One frame holds each rotor drive of a quadcopter: 120,000 a year. Datum: rotor axis, 0° outward, z up from the pod floor.

- Floor: 2 mm tapping screws come up at radius 18, ±52° and ±120°, inside 4.15 mm collars.
- Bearings, 3 x 8 x 4: z −0.2 to 3.8 and 18.8 to 22.8. Lift, 3.4 N, pushes the lower one up; the upper must stay free endwise. A spacer, 6 mm outside and 15 mm long, parts their inner rings, and the rotor shaft's nut clamps all three.
- Motor: 20 mm can hanging at radius 16.8, 180°. Face at z 21.1, 6 mm boss, M2 holes 6 mm either side across the arm, air inlets 5.3 mm either side along it. It loses 5.5 W. Its 5.84 mm pinion enters from below.
- Gear: turns above z 24.
- Cover: 4 mm posts end at z 17.6, radius 17.2, ±76°, screwed from below. Above that, keep within 17.7 mm of the rotor axis or 10.4 mm of the motor's.
- Guard: its root lies at z 11.6 to 14.6, screwed up at radius 15, ±28°, and snaps round 4.3 mm uprights at ±52°.

Gear centres must hold beside a warm motor, so I choose PA6-GF30, injection moulded, with motor pilot and bearing tube in one piece.

A 1.7 mm deck carries the motor. The 6.05 mm pilot lets the pinion through and then centres the boss. Two windows open over the air inlets, centred 0.4 mm further out.

The bearing tube is 11.6 mm outside at the deck. The lower bearing is pressed from below into six crush ribs that leave 7.9 mm, up to a shoulder that takes the lift. Ribs forgive moulding scatter better than a plain press fit. The upper seat is 8.05 mm, with its shoulder 0.2 mm below the bearing, so that the bearing can slide. Such a moulded bore scatters about 0.03 mm either way: a seat of 8.02 mm could come out at 7.99 mm and grip the bearing, while the smallest of these still leaves it 0.02 mm of clearance.

Four posts taper from 4.4 mm at the deck to 4.0 mm at the floor. Above z 17.6 the room in the cover cuts their outer sides away, and leaves 1.6 mm of each, measured radially, at the deck. They drop into the collars, and the guard snaps round the outer two. Webs tie them to the tube under the deck.

Two sockets with 1.7 mm floors take the cover's posts, and two short bosses end at z 14.6 for the guard's screws.

The part in CadQuery (millimetres):

```python
"""Motor carrier. Here z = 0 lies 14.6 mm above the pod floor, and +x points outward."""

import math
import cadquery as cq

WALL = 1.4
DRAFT = 1.5
PILOT_D = 1.6
CLEAR_D = 2.3
BOSS_D = 4.2
POD_R = 25.5
POD_FLOOR = -14.6
POD_SCREW_R = 18
POD_SCREW_ANGLES = (52, -52, 120, -120)
COVER_POST_R = 17.2
COVER_POST_ANGLES = (76, -76)
COVER_POST_D = 4
COVER_EYE_T = 1.7
GUARD_SCREW_R = 15
GUARD_SCREW_ANGLES = (28, -28)
COVER_FOOT = 3
MODULE = 0.4
PINION_TEETH = 12
GEAR_TEETH = 72
MOTOR_OFFSET = MODULE * (PINION_TEETH + GEAR_TEETH) / 2
MOTOR_SCREW = 6
DECK_Z, DECK_TOP, DECK_R, DECK_LOBE_R = 6.5, 8.2, 17.6, 10.2
MOTOR_PILOT_D, MOTOR_SCREW_HOLE = 6.05, 2.4  # the pinion passes through, and the motor's boss then fixes the gears' centres
MOTOR_VENT_X, MOTOR_VENT_W, MOTOR_VENT_L = 5.7, 2.6, 6  # its fan draws air in here, from inside the cover, and blows it out below
BEARING_D = 8
BEARING_W = 4
TUBE_D = 11.6
SPACER_L = 15
TUBE_BOTTOM = DECK_TOP - SPACER_L - 2 * BEARING_W
SEAT_D, CRUSH, CRUSH_RIBS, CRUSH_RIB_D = 8.15, 0.1, 6, 1.2  # the lower bearing is pressed into ribs, against the shoulder that takes the lift
SLIP, END_FLOAT = 0.05, 0.2  # the upper one slides in a plain seat, even in a small bore, and stays off its shoulder, so that the nut never loads the balls
LAND = 2.8


def lean(height, angle=DRAFT):
    return abs(height) * math.tan(math.radians(angle))


def both_sides(x, y):
    return [cq.Location((x, y, 0)), cq.Location((-x, -y, 0))]


def round_pod(r, angles):
    return [cq.Location((0, 0, 0), (0, 0, 1), a) * cq.Location((r, 0, 0)) for a in angles]


def copies(shape, places):
    return cq.Workplane("XY").newObject([shape.val().moved(place) for place in places])


MOTOR_AT = (-MOTOR_OFFSET, 0, 0)
POD_POSTS = round_pod(POD_SCREW_R, POD_SCREW_ANGLES)
COVER_POSTS = round_pod(COVER_POST_R, COVER_POST_ANGLES)
GUARD_POSTS = round_pod(GUARD_SCREW_R, GUARD_SCREW_ANGLES)


def post(d, z0, z1, draft=0.5):
    """A round boss or core pin, d across at z0, that narrows toward z1."""
    height = abs(z1 - z0)
    start, toward = cq.Vector(0, 0, z0), cq.Vector(0, 0, math.copysign(1, z1 - z0))
    if draft:
        solid = cq.Solid.makeCone(d / 2, d / 2 - lean(height, draft), height, start, toward)
    else:
        solid = cq.Solid.makeCylinder(d / 2, height, start, toward)
    return cq.Workplane(obj=solid)


def pin(d, z0, z1):
    return post(d, z0, z1, 0)


def block(length, width, z0, z1, draft=1.0, r=0.0):
    """A rib, pad or window, length x width at z0, that narrows toward z1."""
    sections = []
    for z, less in ((z0, 0), (z1, lean(z1 - z0, draft))):
        section = cq.Sketch().rect(length - 2 * less, width - 2 * less)
        if r:
            section = section.vertices().fillet(r - less).reset()
        sections.append(section.moved(cq.Location((0, 0, z))))
    return cq.Workplane("XY").placeSketch(*sections).loft(ruled=True)


def crush_ribs(d, floor, mouth):
    """Ribs round a seat that leave d between them, each with a lead-in toward the mouth."""
    end = floor + math.copysign(LAND, mouth - floor)
    rib = pin(CRUSH_RIB_D, floor, end).union(post(CRUSH_RIB_D, end, end + math.copysign(0.9, mouth - floor), 20))
    angles = [30 + i * 360 / CRUSH_RIBS for i in range(CRUSH_RIBS)]
    return copies(rib, round_pod((d + CRUSH_RIB_D) / 2, angles))


def figure_eight(r, lobe_r, z0, z1, draft=DRAFT):
    """The outline round rotor and motor."""
    return post(2 * r, z0, z1, draft).union(post(2 * lobe_r, z0, z1, draft).translate(MOTOR_AT))


def carrier_outline(top):
    return figure_eight(DECK_R, DECK_LOBE_R, COVER_FOOT, top, 3)


UPPER_SHOULDER, LOWER_SHOULDER = DECK_TOP - BEARING_W - END_FLOAT, TUBE_BOTTOM + BEARING_W


def make_motor_carrier():
    """A deck on four posts, with the motor under it and the bearing tube through it"""
    carrier = (
        cq.Workplane("XY", origin=(0, 0, DECK_Z))
        .box(80, 80, DECK_TOP - DECK_Z, centered=(True, True, False))
        .union(copies(post(BOSS_D + 0.2, DECK_Z, POD_FLOOR), POD_POSTS))
        .union(copies(block(POD_SCREW_R, WALL, DECK_Z, 0.5), round_pod(POD_SCREW_R / 2, POD_SCREW_ANGLES)))
        .union(post(TUBE_D, DECK_Z, TUBE_BOTTOM))
        .union(copies(post(COVER_POST_D + 3.2, DECK_Z, COVER_FOOT - COVER_EYE_T, 1), COVER_POSTS))
        .intersect(carrier_outline(DECK_TOP).union(pin(2 * POD_R, POD_FLOOR, COVER_FOOT)))
    )

    # the guard's root is screwed to these
    carrier = (
        carrier
        .union(copies(post(BOSS_D + 0.2, DECK_Z, 0), GUARD_POSTS))
        .cut(copies(post(PILOT_D, 0, DECK_TOP), GUARD_POSTS))
    )

    carrier = (
        carrier
        .cut(post(SEAT_D, LOWER_SHOULDER, TUBE_BOTTOM, -0.6))
        .union(crush_ribs(BEARING_D - CRUSH, LOWER_SHOULDER, TUBE_BOTTOM))
        .cut(pin(BEARING_D + SLIP, UPPER_SHOULDER, DECK_TOP))
        .cut(post(BEARING_D + 0.9, DECK_TOP, UPPER_SHOULDER + LAND, 20))
        .cut(post(BEARING_D - 0.9, LOWER_SHOULDER, UPPER_SHOULDER))
    )

    # the cover's posts stand in these
    carrier = (
        carrier
        .cut(copies(post(COVER_POST_D + 0.4, COVER_FOOT, DECK_TOP, -1), COVER_POSTS))
        .cut(copies(pin(CLEAR_D, COVER_FOOT, COVER_FOOT - COVER_EYE_T), COVER_POSTS))
    )

    carrier = carrier.cut(copies(post(PILOT_D, POD_FLOOR, POD_FLOOR + 5.6), POD_POSTS))

    vent = block(MOTOR_VENT_W, MOTOR_VENT_L, DECK_Z, DECK_TOP, -1, 1)
    screw_hole = pin(MOTOR_SCREW_HOLE, DECK_Z, DECK_TOP)
    return (
        carrier
        .cut(pin(MOTOR_PILOT_D, DECK_Z, DECK_TOP).translate(MOTOR_AT))
        .cut(post(MOTOR_PILOT_D + 0.6, DECK_Z, DECK_Z + 0.4, 45).translate(MOTOR_AT))
        .cut(copies(vent, both_sides(MOTOR_VENT_X, 0)).translate(MOTOR_AT))
        .cut(copies(screw_hole, both_sides(0, MOTOR_SCREW)).translate(MOTOR_AT))
    )


result = make_motor_carrier()
```
